Rear half of a toy robot's left forearm; 60,000 a year. The datum is the elbow's centre on the joint with the front half: X outward, Y along the forearm (the wrist is at −52), depth backward.

Neighbours:
- Elbow axle, 9.7 mm across and 18 mm long, turned 19° from X, its outer end toward the wrist. In its middle a tongue, 9 mm wide and 11 mm thick, rises to the upper arm. A friction ring sits on the axle 6.7 mm outward from its centre.
- The elbow must stop when straight; bending forward is free here.
- Fist: a neck from X −4 to 6, 7 mm thick, with a flange 2 mm wider on each side inside the wrist.
- Outer guard: pegs of 5 mm at (−1, −24), tip at depth 6.5, and 3.8 mm at (7, −31). It must not come off in play.
- Front half: clamping points at (3, −14) and (1, −39).

Loads on the fist, at Y −68: 90 N pull and 30 N sideways.

The elbow has to be closed round its axle, so each half carries half of the bearing. Two ribs beside the tongue's slot are bored to 10 mm. The outer one is wider, from 4.8 to 8.7 mm, because the friction ring rubs in it too.

The slot is 9.4 mm wide. In this half its floor lies parallel to the straight arm, 5.53 mm deep, so the tongue's back face lands flat on it and stops the elbow.

At the wrist, a notch lets the fist's neck through, and the 2 mm end wall holds its flange. A 90 N pull bears on about 27 mm², 3.4 MPa.

The guard's main peg stands in a 5.2 mm socket. A screw from inside passes through the socket's 1.4 mm floor into the peg, so a child can't reach it. The second hole stops the guard from turning.

ABS with 2 mm walls; the bearing is open at the joint, so no side cores are needed.

The model, in build123d:

```python
"""Left forearm back. Z points forward from the joint, so the brief's depths lie at minus Z in the finished part."""

import math
from functools import cache, partial
from itertools import accumulate
from build123d import *

WALL = 2.0
RIB = 1.2
DRAFT = 1.0  # degrees, on walls
CORE_DRAFT = 0.6  # degrees, on ribs, bosses and bores
PLAY = 0.3  # on the diameter of a moulded bearing
GAP = 0.2  # between moulded faces that pass each other
DEEP = 80  # beyond every shell
SCREW_D, SCREW_LONG = 2.6, 8  # shell screws
PILOT_D, CLEAR_D, BOSS_D, WELL_D, SPIGOT = 2.1, 2.9, 5.0, 5.6, 1.0
SEAT = SPIGOT + 1.6  # a shell screw's head bears this far from the parting
FOREARM_SPLAY = 19
ELBOW_RANGE = 80
FOREARM_SCREWS = [(3, -14), (1, -39)]
GUARD_PEG_D = 5
FOREARM_PEG = (-1, -24)
KEY_PEG_D = 3.8
FOREARM_KEY = (7, -31)
FOREARM_FLOOR = 6.5
FLOOR_THICK = 1.4
ELBOW_D = 19
ELBOW_AXLE_D = 9.7
TONGUE_WIDE = 9
TONGUE_THICK = 11
WRIST = -52


def slope(degrees):
    return math.tan(math.radians(degrees))


def polar(radius, degrees, centre=(0, 0)):
    return (centre[0] + radius * math.cos(math.radians(degrees)), centre[1] + radius * math.sin(math.radians(degrees)))


def oblong(x0, x1, y0, y1):
    return ((x0, y0), (x1, y0), (x1, y1), (x0, y1))


def inset(points, by):
    """The outline with each side moved in by that much."""
    way = math.copysign(1, sum(a[0] * b[1] - b[0] * a[1] for a, b in zip(points, (*points[1:], points[0]))))
    moved = []
    for before, here, after in zip((points[-1], *points), points, (*points[1:], points[0])):
        n, m = (Vector(a[1] - b[1], b[0] - a[0]).normalized() * way for a, b in ((before, here), (here, after)))
        moved.append(tuple(Vector(*here) + (n + m) * (by / (1 + n.dot(m))))[:2])
    return tuple(moved)


def stroke(*line, wide=1.1):
    """The outline of a band along a line of points."""
    ways = [Vector(a[1] - b[1], b[0] - a[0]).normalized() for a, b in zip(line, line[1:])]
    steps = [(n + m) * (wide / 2 / (1 + n.dot(m))) for n, m in zip([ways[0], *ways], [*ways, ways[-1]])]
    left, right = ([(p[0] + side * s.X, p[1] + side * s.Y) for p, s in zip(line, steps)] for side in (1, -1))
    return (*left, *reversed(right))


def ring_of(points, z):
    return Wire.make_polygon([(x, y, z) for x, y in points])


def prism(points, z0, z1, draft=0.0):
    """The outline at z0, drawn to z1; it narrows by the draft, or widens by a negative one."""
    if not draft:
        return Solid.extrude(Face(ring_of(points, z0)), (0, 0, z1 - z0))
    low, high = ([(x, y, z) for x, y in outline] for outline, z in ((points, z0), (inset(points, abs(z1 - z0) * slope(draft)), z1)))
    sides = [(low[k - 1], low[k], high[k], high[k - 1]) for k in range(len(low))]
    return Solid(Shell([Face(Wire.make_polygon(corners)) for corners in (low, high, *sides)])).fix()


def post(at, d, z0, z1, draft=0.0):
    """A round post or hole along Z, d across at z0; it narrows to z1 by the draft."""
    base, long = Plane((*at, z0), z_dir=(0, 0, z1 - z0)), abs(z1 - z0)
    return Solid.make_cone(d / 2, d / 2 - long * slope(draft), long, base) if draft else Solid.make_cylinder(d / 2, long, base)


def turned(profile, origin=(0, 0, 0), axis=(0, 0, 1)):
    """A solid of revolution from (radius, length) points."""
    face = Face(Wire.make_polygon([(r, 0, z) for r, z in profile]))
    return Plane(origin, z_dir=axis) * Solid.revolve(face, 360, Axis.Z)


def drum(steps, origin, axis):
    """Cylinders (d, from, to) in a row on an axis in the parting plane, without draft."""
    return turned([(0, steps[0][1]), *((d / 2, z) for d, a, b in steps for z in (a, b)), (0, steps[-1][2])], origin, axis)


def spool(steps, origin, axis, lean=2):
    """The same with coned shoulders, so that it draws square to its axis."""
    def shoulder(z, inner, outer, way):
        return [(inner / 2, z), *([] if inner else [(1, z)]), (outer / 2, z + way * (outer - inner) / 2 * slope(lean))]

    profile = []
    for before, after in zip([(0, 0, 0), *steps], [*steps, (0, steps[-1][2], 0)]):
        profile += shoulder(after[1], before[0], after[0], 1) if after[0] > before[0] else shoulder(after[1], after[0], before[0], -1)[::-1]
    return turned(profile, origin, axis)


def across(profile, x0, x1, draft=0.0):
    """An outline of (y, z) points drawn along X."""
    return Plane.YZ * prism(profile, x0, x1, draft)


def notch(outline, high):
    """A gap in a rim or rib, open toward the parting."""
    return prism(outline, -2, high, DRAFT)


def fused(first, *others):
    return first.fuse(*others) if others else first


def listed(shape):
    return list(shape.solids()) if shape else []


def upper(shape):
    """What lies above the parting."""
    return shape.split(Plane.XY, Keep.TOP)


def under(*shapes):
    """The same on the other side of the parting."""
    return [s.mirror(Plane.XY) for s in shapes]


def curve_through(rows, count=240):
    """Fine rows on curves that pass through the given ones and never overshoot them."""
    steps = [math.hypot(b[0] - a[0], max(abs(v - u) for u, v in zip(a[1:4], b[1:4]))) for a, b in zip(rows, rows[1:])]
    rates = [[(v - u) / h for u, v in zip(a, b)] for a, b, h in zip(rows, rows[1:], steps)]
    slopes = [rates[0], *([2 * p * q / (p + q) if p * q > 0 else 0 for p, q in zip(a, b)] for a, b in zip(rates, rates[1:])), rates[-1]]
    starts, fine = [0, *accumulate(steps)], []
    for i in range(count + 1):
        s = starts[-1] * i / count
        k = max(j for j in range(len(steps)) if starts[j] <= s)
        t, h = (s - starts[k]) / steps[k], steps[k]
        fine.append([(1 + 2 * t) * (1 - t) ** 2 * a + t * (1 - t) ** 2 * h * p + t * t * (3 - 2 * t) * b + t * t * (t - 1) * h * q
                     for a, b, p, q in zip(rows[k], rows[k + 1], slopes[k], slopes[k + 1])])
    return fine


@cache
def lofted(rows, wall=0.0, sections=25):
    """A smooth half body along Y through rows (y, x0, x1, height, fullness); fullness 0.55 is an ellipse, 1 nearly square."""
    fine = curve_through(rows)
    if wall:  # the outlines move square to themselves
        first, last, pick = fine[0][0], fine[-1][0], min if wall > 0 else max
        outer, fine = fine, []
        for row in outer:
            y = first + wall + (row[0] - first) * (1 - 2 * wall / (last - first))
            near = [(r, math.copysign(math.sqrt(max(wall**2 - (r[0] - y) ** 2, 0)), wall)) for r in outer if abs(r[0] - y) <= abs(wall) + 1e-6]
            fine.append([y, -pick(-r[1] - w for r, w in near), pick(r[2] - w for r, w in near), pick(r[3] - w for r, w in near), row[4]])
    wires, foot = [], -0.5 if wall else 0
    for k in range(sections):
        y, x0, x1, high, full = fine[k * (len(fine) - 1) // (sections - 1)]
        lean, rise = slope(1.5) * (1 - 2 * k / (sections - 1)), 3 * full * (high - foot)
        points = [Vector(x0, y, foot), Vector((x0 + x1) / 2, y + lean * (high - foot), high), Vector(x1, y, foot)]
        ways = [Vector(slope(2), lean, 1) * rise, Vector(1.5 * full * (x1 - x0), 0, 0), Vector(slope(2), -lean, -1) * rise]
        wires.append(Wire([Edge.make_spline(points, ways, parameters=[0, 1, 2], scale=False), Edge.make_line(points[2], points[0])]))
    return Solid.make_loft(wires)


def smooth(*rows):
    return partial(lofted, rows)


def column(outline, z0, z1, draft):
    """A prism with draft, which has its outline halfway up."""
    return prism(inset(outline, -(z1 - z0) / 2 * slope(draft)), z0, z1, draft)


def top_of(skin):
    return skin().bounding_box(optimal=False).max.Z + 3.5


def sunk(skin, outlines, deep):
    """What panels or lines that deep take out of a skin."""
    return listed(fused(*(column(outline, -0.2, top_of(skin), -CORE_DRAFT) for outline in outlines)) - skin(deep))


def bosses(spots):
    return [post(at, BOSS_D, -SPIGOT, DEEP, -CORE_DRAFT) for at in spots]


def spigots(spots):
    return [post(at, BOSS_D - 0.4, 1, -SPIGOT, DRAFT) for at in spots]


def pilots(spots, deep=SCREW_LONG + 1, mouth=-SPIGOT):
    """Holes for tapping screws, each with a lead-in."""
    return [turned([(0, -1), (SCREW_D / 2, -1), (SCREW_D / 2, 0), (PILOT_D / 2, 0.4), (PILOT_D / 2 - deep * slope(CORE_DRAFT), deep), (0, deep)], (*at, mouth)) for at in spots]


def well_walls(spots):
    return [post(at, WELL_D + 2 * RIB, -1, DEEP, -CORE_DRAFT) for at in spots]


def wells(spots):
    """Pockets for the screws' heads, with a socket for the other half's spigot."""
    socket, clear, well = (BOSS_D - 0.2) / 2, CLEAR_D / 2, WELL_D / 2
    profile = [(0, -1), (socket + 0.3, -1), (socket + 0.3, 0), (socket, 0.3), (socket, SPIGOT), (clear, SPIGOT), (clear, SEAT), (well, SEAT), (well + DEEP * slope(CORE_DRAFT), DEEP), (0, DEEP)]
    return [turned(profile, (*at, 0)) for at in spots]


def rib(x0, x1, y0, y1, foot=-1, top=DEEP):
    """A rib in a shell's hollow, that thick at its free edge."""
    return prism(oblong(x0, x1, y0, y1), foot, top, -CORE_DRAFT)


def mirror_of(part, plane=Plane.YZ):
    with BuildPart() as twin:
        add(part.mirror(plane))
    return twin.part


FOREARM = smooth((WRIST, -9, 11, 9.5, 0.8), (-40, -11.5, 13, 12, 0.75), (-27, -13, 14, 13, 0.72), (-15, -12.5, 13, 11.5, 0.72), (-8, -10.5, 10.5, 8.5, 0.75), (-2, -8, 7, 6, 0.75))
FOREARM_LINES = [stroke((-15, v - 2), (-7, v + 1)) for v in (-44, -39, -34, -29)]


def socket_wall(at, floor):
    return post(at, GUARD_PEG_D + 2.8, floor - FLOOR_THICK, DEEP, -DRAFT)


def guard_socket(at, floor):
    r = (GUARD_PEG_D + GAP) / 2
    return turned([(0, 1), (CLEAR_D / 2, 1), (CLEAR_D / 2, floor), (r, floor), (r + 20 * slope(DRAFT), floor + 20), (0, floor + 20)], (*at, 0))


def limb_half(shell, hollow, screws, socket, key, front):
    """The front has the bosses and the back the screws' pockets; each has a socket and a hole for a guard's pegs."""
    with BuildPart() as half:
        add(shell)
        add(hollow.cut(socket_wall(*socket), *(bosses if front else well_walls)(screws)), mode=Mode.SUBTRACT)
        if front:
            add(spigots(screws))
        add([guard_socket(*socket), post(key, KEY_PEG_D + 0.1, 5, DEEP, -CORE_DRAFT), *(pilots(screws, 9.5) if front else wells(screws))], mode=Mode.SUBTRACT)
    return half.part if front else mirror_of(half.part, Plane.XY)


ELBOW_FRAME = Rot(0, 0, -FOREARM_SPLAY)  # its X is the elbow's axis


@cache
def forearm_shell():
    with BuildPart() as arm:
        add([FOREARM(), ELBOW_FRAME * upper(spool([(ELBOW_D, -12, 13)], (0, 0, 0), (1, 0, 0)))])
        add(sunk(FOREARM, FOREARM_LINES, 0.5), mode=Mode.SUBTRACT)
    return arm.part


def forearm_half(front):
    """The upper arm's tongue swings in the slot, whose ends are the elbow's stops."""
    half, thick = TONGUE_WIDE / 2 + GAP, TONGUE_THICK / 2 + 0.03
    barrel = ELBOW_FRAME * spool([(ELBOW_D - 2 * WALL, -12 + WALL, 13 - WALL)], (0, 0, 0), (1, 0, 0))
    bearings = [ELBOW_FRAME * rib(x0, x1, -7, 10) for x0, x1 in ((-half - 2.2, -half - 0.1), (half + 0.1, half + 4))]
    swing = ELBOW_RANGE if front else 0
    edge = [polar(math.hypot(r, thick), swing + math.degrees(math.atan2(thick, r))) for r in (0, 14)]
    slot = across((*edge, *([polar(15, 40)] if front else []), (14, -2), (edge[0][0], -2)), -2 * half, 2 * half) & column(oblong(-half, half, -20, 20), -3, 17, CORE_DRAFT)
    with BuildPart() as arm:
        add(limb_half(forearm_shell(), fused(FOREARM(WALL), barrel).cut(*bearings), FOREARM_SCREWS, (FOREARM_PEG, FOREARM_FLOOR), FOREARM_KEY, front))
        cuts = [ELBOW_FRAME * slot, ELBOW_FRAME * drum([(11, -14, -9.6), (ELBOW_AXLE_D + PLAY, -9.6, 9.6)], (0, 0, 0), (1, 0, 0)), notch(oblong(-4.1, 6.1, WRIST - 1, WRIST + 3), 3.6)]
        add(cuts if front else under(*cuts), mode=Mode.SUBTRACT)
    return arm.part


@cache
def make_left_forearm_back():
    return forearm_half(False)


result = make_left_forearm_back()
```
